- One of two upright supports that hold a tilting camera between the floor and roof of a racing quadcopter.
- Datum: midway between floor and roof, and midway between the slots; front towards -x, sizes in mm.
- Floor and roof are 2 thick. Posts 22.00 long hold them apart, and screws pull them together.
- Each has two slots at x = ±5, 4.6 long and 1.6 wide, with half-round ends.
- The posts' rear faces are at x = -11.1. The camera is wider than the gap between them, which is 13. Its lens, 10 across, passes through the gap and tilts up into a notch in the roof, which reaches back to x = -5.8.
- The camera body is 17.5 high and hangs on one M2 screw in each support. Its front is 0.5 to 3 ahead of the screws. It tilts from 0 to 50° and is held by friction.
- No room for screws of the support's own. It must not rattle.
- 4,000 a year.

The 1.6 mm slots call for 1.5 mm sheet. Carbon fibre epoxy is stiff at that thickness, and the flat profile is drilled and routed.

With no screws allowed, the plate has to be trapped. Its shoulders are 22.05 mm apart, so the floor and roof clamp it by 0.05 mm. Four tabs, 3.6 mm wide and 1.9 mm high, stay just below the far faces. Their corners bite about 0.01 mm into the half-round slot ends, which stops rattle, and small chamfers start them. A 1.2 mm relief on each side of every tab takes out the cutter's radius, so that the shoulders seat.

The camera's hole is at x = -2.2, which is 8.9 mm behind the posts. With the body's front 0.5 mm ahead, its lower corner swings forward at 50° by 0.5 × cos 50° + 8.75 × sin 50° = 7.0 mm, so it clears them. With 3 mm it needs 3 × cos 50° + 8.75 × sin 50° = 8.6 mm, and clears them by 0.3 mm. With the hole 1.6 mm further forward, at x = -3.8, it would meet them at about 33° and miss that end of the range by 17°. The lens sits as far back as the hole puts it, and would meet the roof at about 43° with the notch at x = -5.8. The roof's designer is therefore asked to take the notch back 1.6 mm, to x = -4.2, which lets the lens reach 50°. Until that is settled every camera stops 7° short, so the plate isn't made before then.

Hollowed ends and four windows remove carbon that carries little.

The model, in FreeCAD:

```python
"""Camera plate, drawn lying flat: y points to the roof, and z runs through the sheet from one face."""

import math

import FreeCAD as App
import Part
from FreeCAD import Vector

UP = Vector(0, 0, 1)
CAMERA_T = 1.5
M2_HOLE = 2.2
LEAD_IN = 0.3
STANDOFF_L = 22
CAMERA_NIP = 0.05  # the front standoff screws clamp the camera plates between main and top plate
CAMERA_H = STANDOFF_L + CAMERA_NIP  # over the shoulders
TAB_PITCH, TAB_W, TAB_H, TAB_RELIEF_D = 10, 3.6, 1.9, 1.2


def flipped(corners):
    """The same corners on the other side of the x axis, in reverse order."""
    return [(x, -y, r) for x, y, r in reversed(corners) if y]


CAMERA_HALF_L = 10.8
CAMERA_FRONT = [(-CAMERA_HALF_L, 6.6, 2), (-8.1, 4, 2), (-9, 1, 5), (-8.1, -2, 2), (-CAMERA_HALF_L, -4.8, 2)]
CAMERA_REAR = [(CAMERA_HALF_L, -5.6, 2.5), (5, 0, 2), (CAMERA_HALF_L, 5.6, 2.5)]
CAMERA_WINDOWS = {
    "front": [(-6.1, 4.1, 0.8), (-3.1, 7.3, 1), (-4, 8.5, 1), (-7.9, 8.5, 1), (-8.7, 7.2, 1)],
    "rear": [(3.6, 2.4, 0.8), (8.2, 7, 1), (7.4, 8.5, 1), (3.5, 8.5, 1), (0.5, 5.6, 0.8)],
}
PIVOT_X, PIVOT_Y = -2.2, 0.8  # the camera's lower corner clears the posts up to 50 degrees


def profile(corners):
    """The face inside a ring of corners, each rounded to its own radius."""
    points = [Vector(x, y, 0) for x, y, _ in corners]
    bends = []  # start, middle and end of the arc at each corner
    for i, (_, _, r) in enumerate(corners):
        p = points[i]
        back = points[i - 1] - p
        ahead = points[(i + 1) % len(points)] - p
        back.normalize()
        ahead.normalize()
        half_angle = back.getAngle(ahead) / 2
        inward = back + ahead
        inward.normalize()
        setback = r / math.tan(half_angle)
        bends.append((p + back * setback, p + inward * (r / math.sin(half_angle) - r), p + ahead * setback))

    edges = []
    for i, (start, middle, end) in enumerate(bends):
        edges.append(Part.LineSegment(bends[i - 1][2], start).toShape())
        if corners[i][2]:
            edges.append(Part.Arc(start, middle, end).toShape())
    return Part.Face(Part.Wire(edges))


half_h = CAMERA_H / 2
outline = [(-CAMERA_HALF_L, half_h, 0), *CAMERA_FRONT, (-CAMERA_HALF_L, -half_h, 0),
           (CAMERA_HALF_L, -half_h, 0), *CAMERA_REAR, (CAMERA_HALF_L, half_h, 0)]
plate = profile(outline).extrude(UP * CAMERA_T)

tabs = []
reliefs = []
for x in (-TAB_PITCH / 2, TAB_PITCH / 2):
    left, right = x - TAB_W / 2, x + TAB_W / 2
    tab = [(left, half_h, 0), (right, half_h, 0),
           (right, half_h + TAB_H - LEAD_IN, 0), (right - LEAD_IN, half_h + TAB_H, 0),
           (left + LEAD_IN, half_h + TAB_H, 0), (left, half_h + TAB_H - LEAD_IN, 0)]
    tabs += [profile(corners).extrude(UP * CAMERA_T) for corners in (tab, flipped(tab))]
    for relief_x in (left - TAB_RELIEF_D / 2, right + TAB_RELIEF_D / 2):
        for y in (-half_h, half_h):
            reliefs.append(Part.makeCylinder(TAB_RELIEF_D / 2, CAMERA_T + 2, Vector(relief_x, y, -1)))

# The reliefs let the shoulders seat on the plates
plate = plate.cut(reliefs)
plate = plate.fuse(tabs).removeSplitter()

for window in CAMERA_WINDOWS.values():
    plate = plate.cut(profile(window).extrude(UP * CAMERA_T))
    plate = plate.cut(profile(flipped(window)).extrude(UP * CAMERA_T))
plate = plate.cut(Part.makeCylinder(M2_HOLE / 2, CAMERA_T + 2, Vector(PIVOT_X, PIVOT_Y, -1)))

result = plate
Part.show(result)
```
